Two small brushed motors in a toy car, one for driving and one for steering, each need the first gear of their train. One part should serve both.

- Shaft: knurled, 2 mm; it ends 10 mm from the drive motor's face and 8 mm from the steering motor's.
- The steering motor's boss stands 1.6 mm above its face.
- Mating gear: 50 teeth, module 0.6, 20°, shortened teeth, 4 mm wide, 18.05 mm from the shaft. It lies 4.2 to 8.2 mm from the drive motor's face and 4 to 8 mm from the steering motor's.
- Ratio 5:1.
- Speed up to 12,500 rpm; torque up to about 13 N mm at stall.
- It must stay on the shaft without a key or adhesive.
- 100,000 a year.

A ratio of 5:1 against 50 teeth means 10 teeth, 7.2 mm over the tips.

At stall the tooth force is 13/3 = 4.3 N, which is only about 9 MPa at the root. Strength doesn't choose the material; the press fit does. A plastic hub would creep on a 2 mm shaft, so I use free-cutting brass. It is turned and drilled from bar, then hobbed.

The bore is 1.95 mm for the knurled shaft, with about 1.3 mm of brass between bore and tooth roots. A 2.6 mm countersink leads the shaft in.

The length is 6 mm. With its end flush with the shaft's, the pinion covers the mating gear's full width on both motors and clears the steering motor's boss by 0.4 mm. The centres have 0.05 mm of play, and the pinion's teeth are thinned by only 0.05 mm, which helps to keep the fast first stage quiet.

CAD program (build123d, mm):

```python
"""Pinion. Z points away from the motor; z = 0 is the countersunk end, 4 mm from the drive motor's face and 2 mm from the steering motor's."""

import math
from build123d import *

RIB_DRAFT = 0.6
FINE = 0.6
PINION = 10
BACKLASH = 0.1
PINION_BACKLASH = 0.05
PINION_L, PINION_BORE, PINION_MOUTH = 6, 1.95, 2.6  # pressed on the motors' knurled 2 mm shafts
STUB = 0.8


def tan(degrees):
    return math.tan(math.radians(degrees))


def polar(r, degrees, about=(0, 0)):
    return about[0] + r * math.cos(math.radians(degrees)), about[1] + r * math.sin(math.radians(degrees))


def cone(at, d, z0, z1, draft=RIB_DRAFT):
    """A round post or hole of diameter d at z0; it narrows toward z1 by the draft."""
    plane, high = Plane((at[0], at[1], z0), x_dir=(1, 0, 0), z_dir=(0, 0, z1 - z0)), abs(z1 - z0)
    return Solid.make_cone(d / 2, d / 2 - high * tan(draft), high, plane) if draft else Solid.make_cylinder(d / 2, high, plane)


def grow(*solids):
    add(list(solids))


def carve(*solids):
    add(list(solids), mode=Mode.SUBTRACT)


def gear_face(module, teeth, z, turn=0, backlash=BACKLASH, between=None):
    """Involute teeth of 20 degrees, one of them at the angle turn; with between, only the teeth within those angles."""
    pitch = module * teeth / 2
    base, root, tip = pitch * math.cos(math.radians(20)), pitch - 1.25 * module, pitch + module * (STUB if teeth > 30 else 1)
    involute = lambda r: math.degrees(math.tan(math.acos(base / r)) - math.acos(base / r))
    half = lambda r: 90 / teeth - math.degrees(backlash / 2 / pitch) + involute(pitch) - involute(max(r, base))
    low, at = max(base, root), lambda r, a: Vector(*polar(r, a), z)
    middles = [turn + 360 * k / teeth for k in range(-teeth, 2 * teeth)]
    middles = [a for a in middles if between[0] <= a <= between[1]] if between else middles[teeth : 2 * teeth]
    edges = []
    for k, a in enumerate(middles):
        for way in (-1, 1):
            edges.append(Edge.make_three_point_arc(*(at(r, a + way * half(r)) for r in (low, (2 * low + tip) / 3, tip))))
            if low > root:
                edges.append(Edge.make_line(at(root, a + way * half(low)), at(low, a + way * half(low))))
        edges.append(Edge.make_line(at(tip, a - half(tip)), at(tip, a + half(tip))))
        start, end = a + half(low), a + ((middles[(k + 1) % len(middles)] - a) % 360) - half(low)
        edges.append(Edge.make_line(at(root, start), at(root, end)))
    return Face(Wire(edges))


def toothed(module, teeth, z0, z1, **how):
    return Solid.extrude(gear_face(module, teeth, z0, **how), (0, 0, z1 - z0))


with BuildPart() as pinion:
    grow(toothed(FINE, PINION, 0, PINION_L, backlash=PINION_BACKLASH))
    Hole(PINION_BORE / 2)
    carve(cone((0, 0), PINION_MOUTH, 0, 1, 45))

result = pinion.part
```
